Behind a servomotor's stator stack, a housing must enclose the winding heads and carry the power connector. Take the stack's rear face as datum, y up. The stack's outline, which the housing carries on, is a cross of two 125 by 80 mm rectangles; its hollow corners, rounded to 11 mm, leave a way for a long key to the motor's mounting screws. The stack offers a register 110 mm across and 2 mm deep, and an 8 mm spring pin standing out 8 mm at (-32, -55), to be gripped and earthed. The bearing shield joins at 36 mm with a 114 mm spigot 3 mm long, a 6 mm dowel at the same (-32, -55) and a 1 mm gasket. Four 5 mm screws pass at (±55, ±32), clamping with up to 5.3 kN each. Winding heads fill a 103 mm circle to 13 mm. The connector's 25.5 mm square foot sits 61.8 mm above the axis, 19.5 mm back and 14.5 mm across, on four M2.5 screws 19.8 mm apart. It traps a lead bush 15.7 mm across, with a collar 17.2 mm across and 1 mm thick. Inside, an M4 earth terminal and two sockets on M3 screws need places. Flange sealant closes the joint to the stack, and thread locker seals the connector's screw holes, which break through the roof. IP64; 12,000 a year.

The part is a hollow frame with many bosses, so it is die-cast in A380, and its registers, threads and connector seat are machined. The front wall is a 4 mm frame round a 104 mm opening, which lets the winding heads through. The side walls run from about 5 mm at the front to 3.4 mm at the rear, because the core needs 1.8° of draft and the outside 0.9°.

The front spigot is 109.96 mm across and 1.8 mm long, so it cannot bottom in the 2 mm register. A slot 7.92 mm wide pinches the spring pin and leaves it free radially. The rear register is 3.5 mm deep for the 3 mm spigot, and the castings meet metal to metal. A 0.8 mm rebate outside it squeezes the gasket by 20%.

The earth boss has a spot face cut to bare metal. It and both socket bosses grow out of the walls, clear of the coils.

The part in FreeCAD (millimetres):

```python
"""Winding housing."""

import math

import FreeCAD as App
import Part
from FreeCAD import Vector

BODY, LOBE, CHANNEL_R, EDGE_R = 125, 80, 11, 4.5
FRONT_L = 40
STACK_L = 64
HOUSING_L = 36
HOUSING_Z = FRONT_L + STACK_L
REBATE_W = 3.2
REBATE_DEPTH = 0.8
STOCK, LEAD_IN = 0.5, 0.5
DRAFT = 0.9
SHORT_DRAFT = 1.5
CORE_DRAFT = 1.8
WEB = 4
FLOOR_R = 1.2
ROOM_R = 3
BOSS_D = 12
ROOM, ROOM_LOBE, ROOF = 117, 72, 57.4
STACK_REGISTER, STACK_SPIGOT_L, MOUTH_D = 110, 1.8, 104
REAR_REGISTER = 114
REGISTER_DEPTH = 3.5
SPIGOT_PLAY = 0.04
BOSS_FAR, BOSS_NEAR = 55, 32
TIE_AT = [(i * BOSS_FAR, j * BOSS_NEAR) for i in (1, -1) for j in (1, -1)]
DOWEL_AT = (-BOSS_NEAR, -BOSS_FAR)
SHIELD_DOWEL = 6
DOWEL_DEPTH = 8.5
DOWEL_CORE = 3.6
DOWEL_ANGLE = math.degrees(math.atan2(DOWEL_AT[1], DOWEL_AT[0]))
DOWEL_SLOT_L = 8.8
DOWEL_SLOT_W = 7.92
DOWEL_SLOT_DEPTH = 9
TIE_HOLE = 5.6
PITCH = {2.5: 0.45, 3: 0.5, 4: 0.7, 5: 0.8, 8: 1.25}
EARTH_AT = (-24, 52)
EARTH_BOSS_D = 8.5
EARTH_FACE = 14
EARTH_M = 4
EARTH_TAP = 8
EARTH_SPOT, BOSS_R = EARTH_BOSS_D + 0.7, 1.3
PHASE_BOSS_AT = (54.5, -17.5)
PHASE_BOSS_FACE = 15
SENSOR_BOSS_AT = (-54.5, 17.5)
SENSOR_BOSS_FACE = 27
CLAMP_M = 3
CLAMP_TAP = 8
POWER_AT = (123.5, 14.5)
PAD_Y = 61.8
PAD = 27
PAD_R = 4.5
LEAD_HOLE = 16
BUSH_COLLAR_D = 17.2
BUSH_COLLAR_T = 1
BUSH_PLAY = 0.3
FOOT_PITCH = 19.8
FOOT_M = 2.5
FOOT_SCREW_L = 8
FOOT_TAP = 6.5
FOOT_HOLES = [(i * FOOT_PITCH / 2, j * FOOT_PITCH / 2) for i in (1, -1) for j in (1, -1)]


def polar(r, angle):
    return r * math.cos(math.radians(angle)), r * math.sin(math.radians(angle))


def lean(length, angle):
    return length * math.tan(math.radians(angle))


def drafted(outline, z0, z1, angle=0):
    """The outline at z0, narrowing toward z1.

    An outline lists its arcs counterclockwise as (x, y, radius), with a negative
    radius where it is hollow. Tangent lines join the arcs.
    """
    inset = lean(abs(z1 - z0), angle)
    following = outline[1:] + outline[:1]

    # direction of the outward normal at each joint between two arcs
    normals = []
    for (xa, ya, ra), (xb, yb, rb) in zip(outline, following):
        square = (xb - xa) ** 2 + (yb - ya) ** 2 - (ra - rb) ** 2
        length = math.sqrt(square) if square > 1e-6 else 0.0
        normals.append(math.degrees(math.atan2(yb - ya, xb - xa) - math.atan2(length, ra - rb)))

    def rib(arc, normal):
        x, y, r = arc
        dx0, dy0 = polar(r, normal)
        dx1, dy1 = polar(r - inset, normal)
        return Vector(x + dx0, y + dy0, z0), Vector(x + dx1, y + dy1, z1)

    faces = []
    for i, arc in enumerate(outline):
        x, y, r = arc
        turn = (normals[i] - normals[i - 1]) % 360
        if r < 0:
            turn -= 360
        start = Part.makeLine(*rib(arc, normals[i - 1]))
        faces.append(start.revolve(Vector(x, y, 0), Vector(0, 0, math.copysign(1, turn)), abs(turn)))
        a, b = rib(arc, normals[i])
        c, d = rib(following[i], normals[i])
        if a.distanceToPoint(c) > 1e-4:
            faces.append(Part.Face(Part.makePolygon([a, c, d, b, a])))

    # the side faces follow the outline, and so do their edges at either end
    caps = []
    for z in (z0, z1):
        rim = [e for f in faces for e in f.Edges if abs(e.CenterOfMass.z - z) < 1e-5]
        caps.append(Part.Face(Part.Wire(rim)))
    return Part.Solid(Part.Shell(faces + caps))


def turned(points, at=(0, 0)):
    """A half section of (radius, z) revolved about Z, at the place."""
    outline = [Vector(r, 0, z) for r, z in points]
    face = Part.Face(Part.makePolygon(outline + outline[:1]))
    solid = face.revolve(Vector(0, 0, 0), Vector(0, 0, 1), 360)
    return solid.translated(Vector(at[0], at[1], 0))


def band(inner_d, outer_d, z0, z1):
    return [(inner_d / 2, z0), (outer_d / 2, z0), (outer_d / 2, z1), (inner_d / 2, z1)]


def drill_depth(size, tap_depth):
    return tap_depth + 3 * PITCH[size]


def tapped(size, depth, face, at):
    """A blind tapped hole down from z = face."""
    core, deep = (size - PITCH[size]) / 2, drill_depth(size, depth)
    steps = [(0, 0), (size / 2 + 0.2, 0), (size / 2, 0.2), (size / 2, depth), (core, depth), (core, deep), (0, deep + lean(core, 20))]
    return turned([(r, face - z) for r, z in steps], at)


def dowel_hole(d, face):
    """Reamed H7 in a hole that is drilled 0.2 under and 1 deeper."""
    r, core, deep = d / 2, d / 2 - 0.1, DOWEL_DEPTH + 1
    steps = [(0, 0), (r + 0.3, 0), (r, 0.3), (r, DOWEL_DEPTH), (core, DOWEL_DEPTH), (core, deep), (0, deep + lean(core, 20))]
    return turned([(r, face - z) for r, z in steps], DOWEL_AT)


def dowel_slot(face):
    """Pinches an end of the stack's spring pin between bare flanks and leaves it free radially, so that the spigot alone centres."""
    x, y = DOWEL_AT
    dx, dy = polar((DOWEL_SLOT_L - DOWEL_SLOT_W) / 2, DOWEL_ANGLE)
    ends = [(x + dx, y + dy, DOWEL_SLOT_W / 2), (x - dx, y - dy, DOWEL_SLOT_W / 2)]
    mouth = DOWEL_SLOT_L / 2 + 0.2
    return [
        drafted(ends, face, face + DOWEL_SLOT_DEPTH),
        turned([(0, face), (mouth, face), (0, face + mouth)], DOWEL_AT),
    ]


def cored(d, z0, z1, at, angle=SHORT_DRAFT):
    """A cast hole that widens from d at z0 toward z1."""
    return turned([(0, z0), (d / 2, z0), (d / 2 + lean(abs(z1 - z0), angle), z1), (0, z1)], at)


def cross(grow=0.0):
    """The body's outline, grown all round."""
    far, near, channel = BODY / 2 - EDGE_R, LOBE / 2 - EDGE_R, LOBE / 2 + CHANNEL_R
    edge_r, channel_r = EDGE_R + grow, grow - CHANNEL_R
    quarter = [(far, near, edge_r), (channel, channel, channel_r), (near, far, edge_r)]
    return [
        *quarter,
        *[(-y, x, r) for x, y, r in quarter],
        *[(-x, -y, r) for x, y, r in quarter],
        *[(y, -x, r) for x, y, r in quarter],
    ]


def room_outline(round_d):
    """The inside of a casting: it follows the lobes, with bosses in their corners and an arc at each channel."""
    wall, side, roof = ROOM / 2 - ROOM_R, ROOM_LOBE / 2 - ROOM_R, ROOF - ROOM_R
    reach = BOSS_D / 2 + ROOM_R
    out = ROOM_LOBE / 2 + ROOM_R
    along = math.sqrt((round_d / 2 + ROOM_R) ** 2 - out ** 2)
    middle = (0, 0, round_d / 2)
    # from the end wall of a lobe, round its boss, to the channel
    corner = [
        (wall, BOSS_NEAR - math.sqrt(reach ** 2 - (wall - BOSS_FAR) ** 2), ROOM_R),
        (BOSS_FAR, BOSS_NEAR, -BOSS_D / 2),
        (BOSS_FAR - math.sqrt(reach ** 2 - (side - BOSS_NEAR) ** 2), side, ROOM_R),
        (along, out, -ROOM_R),
    ]
    back = corner[::-1]
    return [
        *corner,
        middle,
        (out, along, -ROOM_R),
        (side, roof, ROOM_R),
        (-side, roof, ROOM_R),
        (-out, along, -ROOM_R),
        middle,
        *[(-x, y, r) for x, y, r in back],
        *[(-x, -y, r) for x, y, r in corner],
        middle,
        *[(-y, -x, r) for x, y, r in back],
        (side, -wall, ROOM_R),
        (out, -along, -ROOM_R),
        middle,
        *[(x, -y, r) for x, y, r in back],
    ]


def pad_placement(place, piece_z):
    return App.Placement(Vector(place[1], PAD_Y, place[0] - piece_z), App.Rotation(Vector(1, 0, 0), -90))


def connector_pad(placement):
    """A milled seat, the counterbored hole for the lead bush and four tapped holes through the roof."""
    c = PAD / 2 - PAD_R
    seat = [(c, -c, PAD_R), (c, c, PAD_R), (-c, c, PAD_R), (-c, -c, PAD_R)]
    tools = [
        drafted(seat, 0, 2),
        turned(band(0, LEAD_HOLE, -FOOT_SCREW_L, 0)),
        turned(band(0, BUSH_COLLAR_D + BUSH_PLAY, -BUSH_COLLAR_T - BUSH_PLAY / 2, 0)),
        *[tapped(FOOT_M, FOOT_TAP, 0, place) for place in FOOT_HOLES],
    ]
    return [tool.transformed(placement.toMatrix()) for tool in tools]


def spigot_outline(d, face, tip):
    """From the chamfered tip of a spigot to the face that it stands on."""
    return [(d / 2 - LEAD_IN, tip), (d / 2, tip + math.copysign(LEAD_IN, face - tip)), (d / 2, face)]


def turn_spigot(d, face, tip):
    beyond = tip + math.copysign(1, tip - face)
    return turned([(0, tip), *spigot_outline(d, face, tip), (BODY, face), (BODY, beyond), (0, beyond)])


def register_outline(face):
    r = REAR_REGISTER / 2
    return [(r + 0.3, face), (r, face - 0.3), (r, face - REGISTER_DEPTH)]


def turn_register(face):
    return turned([(0, face + 1), (BODY, face + 1), (BODY, face), *register_outline(face), (0, face - REGISTER_DEPTH)])


def mill_rebate(face):
    """From beyond the body's outline to the wall of the rebate."""
    outer = drafted(cross(1), face - REBATE_DEPTH, face + 1)
    inner = drafted(cross(-REBATE_W), face - REBATE_DEPTH - 1, face + 2)
    return outer.cut(inner)


SOCKET_BOSSES = [(PHASE_BOSS_AT, PHASE_BOSS_FACE), (SENSOR_BOSS_AT, SENSOR_BOSS_FACE)]


def wall_boss(place, wall):
    r = EARTH_BOSS_D / 2
    return [(place[0], place[1], r), (2 * wall[0] - place[0], 2 * wall[1] - place[1], r)]


def winding_housing_casting():
    top, tip, spigot = HOUSING_L + STOCK, -STACK_SPIGOT_L - STOCK, STACK_REGISTER / 2 + STOCK
    bosses = [(EARTH_AT, (EARTH_AT[0], ROOF), EARTH_FACE + STOCK), *(((x, y), (math.copysign(ROOM / 2, x), y), face) for (x, y), face in SOCKET_BOSSES)]

    room = drafted(room_outline(REAR_REGISTER - 2 * STOCK), top, WEB, CORE_DRAFT)
    for place, wall, face in bosses:
        room = room.cut(drafted(wall_boss(place, wall), WEB, face, 2))
        # the two upright edges where the boss meets the wall
        edges = [
            e for e in room.Edges
            if WEB + 1 < e.CenterOfMass.z < face - 1
            and math.hypot(e.CenterOfMass.x - wall[0], e.CenterOfMass.y - wall[1]) < 5
        ]
        room = room.makeFillet(BOSS_R, edges)
    room = room.makeFillet(FLOOR_R, [e for e in room.Edges if abs(e.CenterOfMass.z - WEB) < 0.01])

    casting = drafted(cross(), -STOCK, top, DRAFT)
    casting = casting.fuse(turned([(0, tip), (spigot, tip), (spigot + 0.2, 0), (0, 0)])).removeSplitter()
    casting = casting.cut(room)
    casting = casting.cut(cored(MOUTH_D, tip, WEB + FLOOR_R, (0, 0), 4))
    for place in TIE_AT:
        casting = casting.cut(cored(TIE_HOLE, -STOCK, top, place))
    return casting.cut(cored(DOWEL_CORE, -STOCK, top, DOWEL_AT))


housing = winding_housing_casting()
cuts = [
    turn_spigot(STACK_REGISTER - SPIGOT_PLAY, 0, -STACK_SPIGOT_L),
    turn_register(HOUSING_L),
    mill_rebate(HOUSING_L),
    *dowel_slot(0),
    dowel_hole(SHIELD_DOWEL, HOUSING_L),
    turned(band(0, EARTH_SPOT, EARTH_FACE, EARTH_FACE + 2), EARTH_AT),  # bare spot face for the earth lug
    tapped(EARTH_M, EARTH_TAP, EARTH_FACE, EARTH_AT),
    *[tapped(CLAMP_M, CLAMP_TAP, face, place) for place, face in SOCKET_BOSSES],
    *connector_pad(pad_placement(POWER_AT, HOUSING_Z)),
]
for tool in cuts:
    housing = housing.cut(tool)

result = housing.removeSplitter()
Part.show(result)
```
